Needed: the front wall of a drone's body, which keeps dust and splashes off the electronics and lets the antenna's leads in. It carries no flight load. Volume is 200 a year.

Datum: the middle of the wall's lower edge, on the lower deck.
- It stands between two decks, 60 apart and 2 thick. Each has two slots, 32.4 × 2.2 with round ends, centred 65 to each side.
- Brackets at both ends leave 234.4 of length.
- A rubber grommet for a 12 hole in 2 mm sheet sits 70 to the side and 14 up.
- The upper deck is lowered on last and must find the wall by itself. Low mass matters.

With almost no load, the lightest sheet that fills the slots will do. Phenolic laminate 2 mm thick weighs about 40 g here, half as much as aluminium, and needs no coating.

The panel is 234 × 60, with two tabs 30 long on each long edge. They reach 2 mm, so they end flush with the decks' outer faces. Their corners are chamfered 0.8, which guides the upper deck on, but only along the wall. Across the thickness there is 0.1 a side, and square edges would catch the deck. So the upper tabs also have a 0.6 chamfer on both faces, which takes in a wall up to 0.7 out of place.

In a slot 2 deep the wall can lean 6°, about 6.5 mm at the top, which no chamfer on a 2 mm sheet takes in. A simple jig, set on the lower deck, therefore holds the wall's top within 0.5 of its place while the upper deck comes down, and the deck then finds the tabs by itself. The brackets' sides close in behind the wall at 30°, so the 0.2 of play at each end lets it go only 0.2 / tan 30° = 0.35 inward. The jig needs just a stop against the outer face, below the upper deck, and is drawn off outward afterwards.

A router leaves a radius in an inside corner, and that would hold the wall off the deck. A 3 mm round relief beside each tab root removes it, so the straight edge seats fully. The 12 mm hole is cut in the same set-up. The upper tabs' face chamfers take a 45° bit, and the panel is turned over once for the second face. The grommet's 16 mm lip stays 6 mm above the lower edge.

The part in CadQuery (millimetres):

```python
"""Front wall, drawn lying flat. The origin is the middle of the panel's inner face, 30 above the brief's datum; y runs up the wall."""

import cadquery as cq

BODY_H = 60
DECK_T = 2
WALL_L = 234
WALL_T = 2
WALL_TABS, WALL_TAB_L = (-65, 65), 30
RELIEF_D = 3
TAB_LEAD_IN = 0.8
TAB_FACE_LEAD_IN = 0.6  # across the thickness, on the upper tabs
GROMMET_D = 12
WALL_GROMMET = (-70, 14)  # along the front wall, and above its lower edge


def tab_reliefs(width, tabs, tab_length):
    """Centres of the drilled reliefs at the roots of a strip's tabs."""
    return [(x + end * (tab_length + RELIEF_D) / 2, side * width / 2) for x in tabs for end in (-1, 1) for side in (-1, 1)]


grommet = True

tabs = (
    cq.Workplane("XY")
    .pushPoints([(x, 0) for x in WALL_TABS])
    .rect(WALL_TAB_L, BODY_H + 2 * DECK_T)
    .extrude(WALL_T)
    .edges("|Z")
    .chamfer(TAB_LEAD_IN)
)

wall = (
    cq.Workplane("XY")
    .rect(WALL_L, BODY_H)
    .extrude(WALL_T)
    .union(tabs)
    .pushPoints(tab_reliefs(BODY_H, WALL_TABS, WALL_TAB_L))
    .circle(RELIEF_D / 2)
    .cutThruAll()
)
if grommet:
    wall = (
        wall.pushPoints([(WALL_GROMMET[0], WALL_GROMMET[1] - BODY_H / 2)])
        .circle(GROMMET_D / 2)
        .cutThruAll()
    )
wall = wall.faces(">Y").edges("|X").chamfer(TAB_FACE_LEAD_IN)  # the upper deck comes down on these

result = wall
```
